Two 3.2 mm posts, tapped M2 and 26.6 mm apart, stand in notches in the two sides of a silicone finger root 24.6 mm wide; this part closes the clamp across their ends and keeps the root squeezed. The rubber pushes back with up to about 20 N, spread over its width. It sits on the gripping side of a small robot gripper, where anything thick would meet the held object, and 30 are needed a year.

This is a short beam on two posts with a light, even load. I laser-cut it from 3 mm acrylic as a bar with round ends, 32.2 mm long and 5.6 mm wide, with a 2.4 mm clearance hole over each post.

The load gives 20 × 26.6 / 8 = 67 N mm at mid-span. On a section of 5.6 × 3 mm that is 8 MPa. Cast sheet breaks at about 65, but the rubber never stops pushing, and under a constant load acrylic should stay below about 10 or it crazes in time. The bar passes with little to spare, so it can stay narrow and flat on the side where the object lies, but no narrower or thinner than this.

The ends are concentric with the holes and leave 1.6 mm of acrylic round each. The plate is symmetrical, so it can be fitted either way round and either face up. The posts set the squeeze, and the plate needs no step or stop of its own.

CAD program (CadQuery, mm):

```python
"""Clamp plate."""

import cadquery as cq

PLATE_T = 3
CLAMP_Y = 13.3
CLAMP_W = 5.6
CLAMP_HOLE = 2.4

result = (
    cq.Workplane("XY")
    .slot2D(2 * CLAMP_Y + CLAMP_W, CLAMP_W, 90)
    .extrude(PLATE_T)
    .pushPoints([(0, CLAMP_Y), (0, -CLAMP_Y)])
    .circle(CLAMP_HOLE / 2)
    .cutThruAll()
)
```
